An actuator's eye, 18 mm wide, sits on a 10 mm pin between two crank plates whose faces are 66.4 mm apart. Left free, it would wander along the pin when the machine works across a bank and load one plate more than the other. Two of these pieces, one each side of the eye, keep it central while letting it turn, with about 1 mm of play in all. The sideways load is only part of the actuator's own weight, some 20 N. The place is wet and dusty and gets no grease. With two actuators per machine, 1,200 are needed a year.

Almost nothing pushes on this piece, so the cheapest accurate length wins. It is a slice of S235 tube, 16 mm outside with a 2.5 mm wall, cut on the saw.

The 11 mm bore slips over the 10 mm pin without machining. The outside leaves an end face wide enough to rest against the eye and the plate without digging in.

The length follows from the gap: (66.4 - 18) / 2 = 24.2 mm, less 0.5 mm of play on each side, gives 23.7 mm. Tighter pieces could jam once dirt gets in. Looser ones would let the eye move off the middle of the pin.

Tumbling takes off the saw burrs, which would otherwise score the pin. Zinc plating follows, because paint would rub off the end faces.

The part in build123d (millimetres):

```python
"""Eye spacer. Two keep an actuator's eye in the middle of its pin"""

from build123d import *

UP = (Align.CENTER, Align.CENTER, Align.MIN)
TUBE_WALL = 2.5
END_PLAY = 0.5
FORK_PLAY = 0.4  # lets the pivot's sleeve in between the coated crank plates; the pivot bolt draws them together on it
BOSS_L = 63
PIVOT_SLEEVE_L = BOSS_L + 2 + 2 * END_PLAY
CRANK_GAP = PIVOT_SLEEVE_L + FORK_PLAY
EYE_W = 18
SPACER_L = (CRANK_GAP - EYE_W) / 2 - END_PLAY
CRUSH_D = 16  # outside diameter of the tube

with BuildPart() as spacer:
    Cylinder(CRUSH_D / 2, SPACER_L, align=UP)
    Hole(CRUSH_D / 2 - TUBE_WALL)

result = spacer.part
```
